On our lift arm a post extends the elbow's shaft and turns with the forearm. It anchors a stay and carries the two vanes that end the elbow's swing. Datum is the post's top face, which seats on the shaft's shoulder. The shaft's spigot, 37.96 mm in diameter, reaches 108 mm into it. A 12 mm cross pin fixes the two, 91 mm down and 20 degrees to one side of the forearm's direction. The vanes are 62 mm high and reach to radius 50 mm, centred 33 and 97 mm down. The stay's pin is 228 mm down and 78 mm out, and pulls with up to 1.9 kN, sloping 25 degrees toward the datum end. The stops put in 300 N m. Fixed pads begin at radius 35 mm. Indoors; 60 a year.

A heavy tube suits this: round outside so that it turns between the fixed pads, and hollow for the spigot. I face S355 tube of 60 mm diameter and 37 mm bore, which clears the pads by 5 mm.

The top is bored to 38 mm for 112 mm, so the spigot ends 4 mm short and the face seats on the shoulder. This is done after the vanes and the stay's lug are welded on, since welding distorts the bore.

The cross hole goes through both 11 mm walls. The stops' 300 N m across 49 mm is 6.1 kN on each, or 46 N/mm² under the pin.

Below the spigot's end the stay bends the tube with about 0.27 kN m, only 15 N/mm². The length of 258 mm leaves 30 mm beyond the stay's pin for its lug.

CAD program (CadQuery, mm):

```python
"""King post. Its top face, the datum, lies at z = -154; the forearm points along +x."""

import math

import cadquery as cq

KING_D, KING_TOP, KING_BOTTOM = 60, -154, -412  # the king post turns with the forearm
POST_SPIGOT = 38
KING_PIN_D = 12
KING_PIN_Z = -245
KING_BORE, KING_SOCKET = 37, 112
STOP_TOUCH = 160
VANE_TURN = 180 - STOP_TOUCH  # from the forearm, to each side


def king_pin_hole():
    """The cross pin lies under the upper stop vane, clear of the lower one, which stands to the forearm's other side."""
    turn = math.radians(-VANE_TURN)
    plane = cq.Plane(origin=(0, 0, KING_PIN_Z), xDir=(0, 0, 1), normal=(math.cos(turn), math.sin(turn), 0))
    return cq.Workplane(plane).circle(KING_PIN_D / 2).extrude(KING_D, both=True)


result = (
    cq.Workplane("XY", origin=(0, 0, KING_BOTTOM))
    .circle(KING_D / 2)
    .extrude(KING_TOP - KING_BOTTOM)
    .faces(">Z")
    .workplane()
    .cboreHole(KING_BORE, POST_SPIGOT, KING_SOCKET)
    .faces("<Z or >Z")
    .edges()
    .chamfer(0.5)
    .cut(king_pin_hole())
)
```
